This is the sliding lower half of a powered leg's shank; it carries the foot. Distances run down from the knee axis, with the shank at its longest.

- A guide from 180 to 240 has a channel 30.4 wide and 10.3 deep.
- In the guide at 210, a 6 mm index pin sits 6.5 to one side of the middle, and a fixed M5 screw 6.5 to the other. The screw must limit the travel.
- Travel is 120 mm upward, in steps of 10. Keep 50 mm clear of the knee axis.
- The ankle pivot is at 395, in a bush of 10 mm outside diameter. A second shoulder screw in the foot, 8 mm thick and 36 from the pivot, limits the foot's turn: it may swing 10° to either side of the bar's line.
- Load: 400 N down on the foot, 71 mm inboard of the bar's inner face and 45 ahead of it.

80 a year.

The foot hangs to one side, so the bar mainly bends about its thin direction. From the middle of a 10 mm bar the arm is 76 mm: 400 x 76 = 30.4 N m.

The bar is 30 x 10 and 263 long. Thirteen 6.1 mm holes run beside a 7.5 mm slot, which leaves 16.4 mm of width: 30,400 / 273 = 111 MPa. The forward offset adds 17 and direct load 2, so 130 MPa. I use 7075-T6, which leaves a factor above 3.5 on yield; 6061 would leave about 2.

The travel slot is 125 long, so the 5 mm screw stops the bar after exactly 120. Fully raised, the bar's top is 60 mm from the knee axis. At the foot, an 8.3 mm curved slot on a 36 mm radius gives the ankle its 20°.

All of this is flat, so it is laser cut. The index holes are drilled and the bush's seat reamed, then the bar is tumbled and anodised.

The model, in CadQuery:

```python
"""Shank bar."""

import math
import cadquery as cq

ANKLE_RANGE = 20  # toes up only: with the foot square, its stop screw stands 10 degrees behind the bar's line, at one end of the curved slot
INDEX_STEP = 10
ANKLE = 395
SHANK_TRAVEL = 120
BAR_W = 30
SHANK_BAR_T = 10  # 130 MPa at the index holes with 400 N on one footplate
SHANK_SLEEVE_L = 60
SHANK_SLEEVE_X = 210
TRACK_OFF = 6.5
SHANK_SLOT_W = 7.5
ANKLE_STOP_R = 36


def sin(degrees):
    return math.sin(math.radians(degrees))


def cos(degrees):
    return math.cos(math.radians(degrees))


def polar(r, degrees):
    return r * cos(degrees), r * sin(degrees)


def arc_slot(r, swing, width):
    """A curved slot's cutter about the ankle, its end centres at -swing and swing degrees."""
    inner, outer = r - width / 2, r + width / 2
    tip = (r * cos(swing) - width / 2 * sin(swing), r * sin(swing) + width / 2 * cos(swing))
    return (
        cq.Workplane("XY", origin=(ANKLE, 0, 0))
        .moveTo(*polar(inner, -swing))
        .threePointArc((inner, 0), polar(inner, swing))
        .threePointArc(tip, polar(outer, swing))
        .threePointArc((outer, 0), polar(outer, -swing))
        .threePointArc((tip[0], -tip[1]), polar(inner, -swing))
        .close()
        .extrude(SHANK_BAR_T, both=True)
    )


top, end = SHANK_SLEEVE_X - SHANK_SLEEVE_L / 2, ANKLE + ANKLE_STOP_R + 12
swing = ANKLE_RANGE / 2 - math.degrees(0.15 / ANKLE_STOP_R)
index_holes = [(SHANK_SLEEVE_X + step, TRACK_OFF) for step in range(0, SHANK_TRAVEL + 1, INDEX_STEP)]

bar = (
    cq.Workplane("XY", origin=(top, 0, 0))
    .box(end - top, BAR_W, SHANK_BAR_T, centered=(False, True, True))
    .edges("|Z and <X").fillet(3)
    .edges("|Z and >X").fillet(8)
    .cut(arc_slot(ANKLE_STOP_R, swing, 8.3))
)
bar = (
    bar.faces(">Z").workplane(origin=(0, 0, 0))
    .pushPoints([(SHANK_SLEEVE_X + SHANK_TRAVEL / 2, -TRACK_OFF)])
    .slot2D(SHANK_TRAVEL + 5, SHANK_SLOT_W)
    .cutThruAll()
    .pushPoints(index_holes)
    .hole(6.1)
    .pushPoints([(ANKLE, 0)])
    .hole(10)
)

result = bar
```
